Background: a robot's boom carries a junction box between its side plates, and the box needs a seat there. Distances run along the boom from the middle of the lower cross member.

- Two cross members, aluminium tubes with 5 mm walls, are 60 mm wide along the boom. Their middles lie at 0 and 250 mm and their rear faces are level. The seat is welded to both. The members' ends are welded to the boom's side plates, with fillets all round.
- The boom's side plates are 108 mm apart from 215 mm on, and further apart below that.
- Box: 170 × 100 mm, 1.3 kg, centred at 138 mm, on the rear side. Four M6 screws enter it from the front, on 150 × 80 mm.
- Two connectors, up to 23 mm across, reach the box from the front at 175 mm, 32 mm either side of the middle.
- The boom shakes on rough ground.
- 25 a year.

The load is a 1.3 kg box, so a flat plate across the two members is enough. I choose 5 mm 5052-H32: it matches the tubes' walls, so both sides of the fillet weld heat alike.

The plate is 254 mm long. It laps 54 mm onto the lower member and 10 mm onto the upper one, which leaves room for a fillet at each end. Its width of 106 mm leaves at least 1 mm to each side plate. That is too little on the upper member, whose fillets stand about 5 mm out from the side plates: plain corners would reach 4 mm into them, and the plate wouldn't lie flat. So each of the two upper corners has a notch, 16 mm along the boom and 6 mm across. It clears the fillets by 2 mm across, and by 1 mm where they turn round the member's edge. The nearest screw hole keeps 4 mm of metal, and the notch's inner corner is rounded to 2 mm, because the boom shakes.

Everything else is holes, cut by laser with the outline. Four of 6.6 mm take the box's screws. Two of 28 mm let the connectors through with 2.5 mm to spare all round. That covers the 0.3 mm by which the box can shift on its screws, and the scatter of the connectors' places in the box. It is painted together with the boom.

The part in build123d (millimetres):

```python
"""Box plate. x runs up the boom, with the lower cross member's middle at x = 240; the box lies on z = 0, the members on z = 5."""

from build123d import *

CLEAR = {3: 3.4, 4: 4.5, 5: 5.5, 6: 6.6, 8: 9, 10: 11}
BOX_PLATE = (216, 470, 106, 5)
BOX_PLATE_NOTCH = (16, 6)  # along the boom, across; clears the fillets at the upper member's ends
TOOL_BOX_AT = 378
TOOL_BOX_SCREWS = (150, 80)
TOOL_BOX_IN, TOOL_BOX_OUT = (415, -32), (415, 32)  # along the boom, across


def corners(w, h, x=0, y=0):
    return [(x + i * w / 2, y + j * h / 2) for i in (-1, 1) for j in (-1, 1)]


def holes(points, d):
    with Locations(*points):
        Circle(d / 2, mode=Mode.SUBTRACT)


start, end, width, t = BOX_PLATE
with BuildPart() as plate:
    with BuildSketch():
        with Locations(((start + end) / 2, 0)):
            RectangleRounded(end - start, width, 6)
        with Locations((end, width / 2), (end, -width / 2)):
            RectangleRounded(2 * BOX_PLATE_NOTCH[0], 2 * BOX_PLATE_NOTCH[1], 2, mode=Mode.SUBTRACT)
        holes(corners(*TOOL_BOX_SCREWS, TOOL_BOX_AT), CLEAR[6])
        holes([TOOL_BOX_IN, TOOL_BOX_OUT], 28)
    extrude(amount=t)

result = plate.part
```
